This piece closes the near end of a slide's carriage and is what strikes the end buffer. Datum: y from the centre line, z from the slide's underside.

It is held to the end of an aluminium plate, z 57 to 75 and 170 wide, which may be tapped. From y −24.5 to 69.5, a gearbox well leaves only 7 mm of that plate behind the joint above z 67. Nothing else backs it. The buffer is 25 mm in diameter at y 32, z 38, and pushes with up to 6 kN.

It must pass over the base (top at z 28, outside y ±66.5), two rails (y ±50.5 to ±65.5, top 37.5), a rack (y −18.5 to −1.5, top 47) and wiring between the rack and the rail at −y. Beside the buffer, a shoulder at y 47.5 rises to z 27.5.

A bellows' sheet frame lies on its outer face and clasps its side edges, 167 mm apart inside, with a 1.5 mm inner bend radius and M3 screws at z 38 and 50, 4 mm behind that face. M3 button heads stand inward from that frame at ±75.5/44 and ±28/66. 300 a year.

One flat piece, milled from 8 mm 6061-T6, both closes the end and strikes. A tongue 28 wide runs down to z 24 behind the whole buffer, between rack and rail. Beside it, the plate is cut away to 2 mm above the rack and 2.5 above the nearer rail.

The blow lands 19 mm below the plate's edge: 114 N m. If the 65 mm from the tongue to the side all work, bending is about 165 MPa. The four M5 screws sit only 5 and 10 mm above that edge. Should the nearest three share the load, the outer one sees 7.6 kN, or 535 MPa, so they should be class 12.9. This joint is the weak spot and needs a crash test.

The side edges are 166.8 apart, with M3 threads for the clasp and a 1.5 mm chamfer to make room for its bend. A 1 mm chamfer would foul the bend by 0.05 mm, and the frame couldn't lie quite flat. Recesses 2.2 deep swallow the button heads.

The model, in FreeCAD:

```python
"""Near carriage end."""

import FreeCAD as App
import Part
from FreeCAD import Vector

WIDTH = 170
HEIGHT = 75
SIDE = WIDTH / 2
CLEAR = {3: 3.4, 4: 4.5, 5: 5.5, 6: 6.6}
CBORE = {3: 6.5, 4: 8, 5: 9.5, 6: 11}
TAP_DRILL = {3: 2.5, 4: 3.3, 5: 4.2, 6: 5, 8: 6.8}
RUN_OUT = 3  # drilled depth under a blind thread
BASE_H = 28
RAIL_Y = 58
RAIL_Z = 25
RAIL_H = 12.5
RAIL_TOP = RAIL_Z + RAIL_H
RACK_S = 17
RACK_Z = 30
CHEEK_T = 8
CHEEK_SCREWS = [(-76, 67), (0, 62), (44, 62), (76, 67)]
CHEEK_CBORE = 5.2
HEM_Z = BASE_H + 1
RAIL_WAY, RAIL_WAY_TOP, RACK_WAY_TOP, WAY_R = 19, RAIL_TOP + 2.5, RACK_Z + RACK_S + 2, 4.5
SKIRT_THREAD = 6.5
FRAME_SCREWS = [(-75.5, 44), (-28, 66), (28, 66), (75.5, 44)]
HEAD_RECESS = 2.2
CLASP_T = 1.5
CLASP_PLAY = 0.1
CHEEK_CHAMFER = 1.5  # clears the inner bend of the bellows' frame
EAR_SCREW_ZS = (38, 50)
CHEEK_Y = SIDE - CLASP_T - CLASP_PLAY
STOP_Y = 32
STRIKER_W, STRIKER_Z = 28, 24  # the tongue of the carriage's end that meets the buffer


def tapped(size, depth, point, inward):
    """A blind thread and the tap drill's hole under it."""
    return [Part.makeCylinder(size / 2, depth, point, inward),
            Part.makeCylinder(TAP_DRILL[size] / 2, depth + RUN_OUT, point, inward)]


def cheek_outline():
    """(y, z, corner radius) round the carriage's end: a way for the front rail, the leads and the rack, the striker, and a way for the rear rail."""
    out, y0, y1 = RAIL_Y + RAIL_WAY / 2, STOP_Y - STRIKER_W / 2, STOP_Y + STRIKER_W / 2
    under = [(-out, HEM_Z, 0), (-out, RACK_WAY_TOP, WAY_R), (y0, RACK_WAY_TOP, WAY_R), (y0, STRIKER_Z, WAY_R),
             (y1, STRIKER_Z, WAY_R), (y1, RAIL_WAY_TOP, WAY_R), (out, RAIL_WAY_TOP, WAY_R), (out, HEM_Z, 0)]
    return [(-CHEEK_Y, HEM_Z, 0), *under, (CHEEK_Y, HEM_Z, 0), (CHEEK_Y, HEIGHT, 0), (-CHEEK_Y, HEIGHT, 0)]


def ear_screws(x, y):
    """Places and inward directions of the screws that hold a carriage frame from both sides."""
    return [(Vector(x, s * y, z), Vector(0, -s, 0)) for s in (-1, 1) for z in EAR_SCREW_ZS]


way = -1
face_x = way * CHEEK_T
inward = Vector(-way, 0, 0)

outline = cheek_outline()
points = [Vector(0, y, z) for y, z, r in outline]
cheek = Part.Face(Part.makePolygon(points + points[:1])).extrude(Vector(face_x, 0, 0))

corners = [Vector(face_x / 2, y, z) for y, z, r in outline if r]
rounded = [e for e in cheek.Edges if any((e.CenterOfMass - c).Length < 1e-3 for c in corners)]
cheek = cheek.makeFillet(WAY_R, rounded)

upright = [e for e in cheek.Edges
           if abs(e.CenterOfMass.x - face_x) < 1e-3 and abs(abs(e.CenterOfMass.y) - CHEEK_Y) < 1e-3]
cheek = cheek.makeChamfer(CHEEK_CHAMFER, upright)

holes = []
for y, z in CHEEK_SCREWS:
    holes.append(Part.makeCylinder(CLEAR[5] / 2, CHEEK_T + 1, Vector(face_x, y, z), inward))
    holes.append(Part.makeCylinder(CBORE[5] / 2, CHEEK_CBORE, Vector(face_x, y, z), inward))
for y, z in FRAME_SCREWS:
    holes.append(Part.makeCylinder(CBORE[3] / 2, HEAD_RECESS, Vector(face_x, y, z), inward))
for point, direction in ear_screws(face_x / 2, CHEEK_Y):
    holes += tapped(3, SKIRT_THREAD, point, direction)
for hole in holes:
    cheek = cheek.cut(hole)

result = cheek.removeSplitter()
Part.show(result)
```
